Design the cover for the cord tensioner on a prosthetic hand's forearm cuff. It keeps five sliders in their lanes, and must come off by hand, without tools, when a cord is changed.

Take the housing slot's closed end, toward the hand, as zero. The slot is 57.8 mm long and open at the elbow end. It is 1.5 mm deep, 31.2 mm wide at its floor and 29.4 mm at its mouth. A catch pocket in the middle of the floor is 9.2 mm wide and 0.8 mm deep, and its locking wall stands at 56.0 mm. From that wall the pocket runs 1.0 mm toward the hand at its bottom, and slopes up to 3.1 mm at the floor. The sliders' tops lie 0.2 mm below the floor's level.

Two straps cross the outside under tension, the rear one from 31.5 to 61.5 mm, so nothing may stand above the slot's mouth. The cover sees sweat, and about 150 are needed a year.

The slot is undercut, so the lid is a dovetailed plate that slides in from the elbow end: 1.5 mm thick, 30.8 mm wide below and 29 mm above. That leaves 0.2 mm a side for sintered surfaces and a top flush under the straps. It is PA12, sintered flat and dyed, with no tool.

The catch is part of the plate. Two 1 mm slits, 20 mm long, free a tongue 8 mm wide, with a barb 0.6 mm deep under it. The barb's ramp leads as the lid goes in, and its square face drops behind the locking wall. To pass, the tongue lifts 0.6 mm at 16 mm from its root, a strain of 1.5 × 1.5 × 0.6/16² = 0.5%, which PA12 takes again and again.

The plate is 59.8 mm long, so it stands 2 mm out of the slot. The rear strap covers the tongue, so the straps are undone first; then a fingernail under that edge lifts it.

The part in CadQuery (millimetres):

```python
"""Tensioner lid. It slides over the lanes once the cords are tied; a fingernail under the tongue frees it.

Drawn in the cuff's axes: z points toward the hand, with the slot's closed end at z = -42; x points out of the slot, whose floor is at x = 32.7.
"""

import cadquery as cq

PRINT_PLAY = 0.2  # a side, between sintered pieces
LEAD_IN = 0.3
FRAME_TOP = -38
TRACK_FLOOR = 27.8
SLIDER = 4.5
SLIDER_LENGTH = 28
TAKE_UP, LET_OUT = 14, 4  # a slider's travel from its setting as drawn
NOSE_WALL, THRUST_WALL, HEAD_ROOM, TAIL_WALL = 4, 3, 1.8, 7
LANE_LENGTH = TAKE_UP + SLIDER_LENGTH + LET_OUT
LANE_X = TRACK_FLOOR + PRINT_PLAY + SLIDER / 2
LANE_TOP = FRAME_TOP - NOSE_WALL
THRUST_Z = LANE_TOP - LANE_LENGTH - THRUST_WALL
LID_T, LID_WIDTH, LID_UNDERCUT = 1.5, 29, 0.9
LID_X, LID_END = LANE_X + SLIDER / 2 + PRINT_PLAY, THRUST_Z - HEAD_ROOM - TAIL_WALL
TRACK_TOP = LID_X + LID_T
CATCH_WIDTH, CATCH_LENGTH, CATCH_BARB, CATCH_RAMP, CATCH_SLIT, CATCH_Z = 8, 16, 0.6, 2.5, 1, LID_END + 2
FAR = 200  # past everything


def dovetail(play=0.0):
    """The tensioner lid's section, as (x, y)."""
    back = LID_WIDTH / 2 + play
    side = [(LID_X, back + LID_UNDERCUT), (LID_X + LEAD_IN, back + LID_UNDERCUT), (TRACK_TOP - LEAD_IN, back), (TRACK_TOP, back)]
    return [(x, -y) for x, y in side] + list(reversed(side))


def barb(play=0.0):
    """The catch under the lid's tongue."""
    tip, end = LID_X - CATCH_BARB - play, CATCH_Z - play
    return (
        cq.Workplane("XZ")
        .polyline([(LID_X, end), (LID_X, CATCH_Z + CATCH_RAMP + 2 * play), (tip, CATCH_Z + CATCH_BARB + play), (tip, end)])
        .close()
        .extrude(CATCH_WIDTH / 2 + 3 * play, both=True)
    )


slits = (
    cq.Workplane("XY", origin=(LID_X, 0, CATCH_Z + CATCH_LENGTH))
    .pushPoints([(0, side * (CATCH_WIDTH + CATCH_SLIT) / 2) for side in (1, -1)])
    .rect(10, CATCH_SLIT)
    .extrude(-FAR)
)

lid = (
    cq.Workplane("XY", origin=(0, 0, LANE_TOP))
    .polyline(dovetail())
    .close()
    .extrude(-(LANE_TOP - LID_END + 2))
    .faces(">Z")
    .edges("|Y")
    .chamfer(PRINT_PLAY)
    .cut(slits)
    .union(barb())
)

result = lid
```
